The top of a 13 mm air gripper is closed by this part, which also lets the air in; 400 a year. Its datum is the face that bears on a copper sealing ring, 10.2 mm inside, 13.5 mm outside and 1 mm thick. Below the ring the gripper's body, of 303 stainless, has an M10 × 0.5 thread, 5 mm deep. The piston rests against this part 5 mm below the datum; a slot across the piston's top, 1.5 mm wide and 0.6 mm deep, lets the air spread from there. From above comes a push-in fitting with an M5 thread 4 mm long, sealed by a washer 8 mm in diameter. Air reaches 6 bar, and the joint is opened with a spanner whenever the fingers are changed.

Thread and sealing face must be square to each other or the copper ring leaks, so both are turned in one holding from 303 stainless bar.

The spigot is 5 mm long and its end is the piston's upper stop. Its first 0.7 mm is a plain 10 mm land that centres the ring, followed by a 1.2 mm relief; about six turns of fine thread remain. Air pushing on a 10 mm circle gives 79 mm² × 0.6 = 47 N, which is little for them. Dry, though, they would gall and seize in the body, which is 303 as well, and the joint is opened often: the spigot's thread is therefore greased thinly each time before it is screwed in. The fingers are changed through the body's thread, so old grease is wiped out of that first, to keep them dry.

The head is 13 mm across and 5 mm high, as deep as the M5 thread that takes the fitting. A 4.2 mm hole carries the air on through the spigot. Flats 11 mm apart take up the upper 3.5 mm and leave a full round flange of 1.5 mm over the ring.

CAD program (build123d, mm):

```python
"""Cap. Origin on the face that bears on the copper ring."""

import math
from build123d import *

M5 = (5, 0.8)
M10F = (10, 0.5)  # greased at each assembly, as 303 galls in 303
BREAK, LEAD_IN = 0.4, 0.3  # chamfers on edges, and at tapped holes
CAP_D, CAP_H, CAP_FLATS, CAP_FLAT_H = 13, 5, 11, 3.5
CAP_SPIGOT = 5
RELIEF_D = 9.2
RELIEF_W = 1.2
CAP_LAND = 0.7  # centres the copper ring
CAP_TAP, AIR_HOLE = 5, 4.2


def half_section(*points):
    """The half section of a round piece about Z, from (diameter, z) corners."""
    with BuildSketch(Plane.XZ) as section:
        Polygon(*[(d / 2, z) for d, z in points], align=None)
    return section.sketch


def core(thread):
    return thread[0] - thread[1]


def drilled_depth(thread, length):
    return length + 2 * thread[1]


def tapped(thread, length, depth=None, z=0, way=-1):
    """Half section of a blind tapped hole that starts at z: lead-in, thread, core hole and drill point."""
    d, depth = thread[0], depth or drilled_depth(thread, length)
    point = core(thread) / 2 / math.tan(math.radians(70))
    corners = [(0, 0), (d + 2 * LEAD_IN, 0), (d, LEAD_IN), (d, length), (core(thread), length), (core(thread), depth), (0, depth + point)]
    return half_section(*[(across, z + way * along) for across, along in corners])


def beyond_flats(across_flats, z=0):
    """What two spanner flats, facing +X and -X, take off a round piece."""
    with BuildSketch(Plane.XY.offset(z)) as outline:
        with PolarLocations(across_flats / 2, 2):
            Rectangle(across_flats, 2 * across_flats, align=(Align.MIN, Align.CENTER))
    return outline.sketch


c, d, relief = BREAK, M10F[0], -CAP_LAND - RELIEF_W
with BuildPart() as cap:
    revolve(half_section((0, -CAP_SPIGOT), (d - 1, -CAP_SPIGOT), (d, 0.5 - CAP_SPIGOT), (d, relief), (RELIEF_D, relief), (RELIEF_D, -CAP_LAND),
                         (d, -CAP_LAND), (d, 0), (CAP_D, 0), (CAP_D, CAP_H - c), (CAP_D - 2 * c, CAP_H), (0, CAP_H)), Axis.Z)
    Hole(AIR_HOLE / 2)
    revolve(tapped(M5, CAP_TAP, z=CAP_H), Axis.Z, mode=Mode.SUBTRACT)
    extrude(beyond_flats(CAP_FLATS, CAP_H), amount=-CAP_FLAT_H, mode=Mode.SUBTRACT)

result = cap.part
```
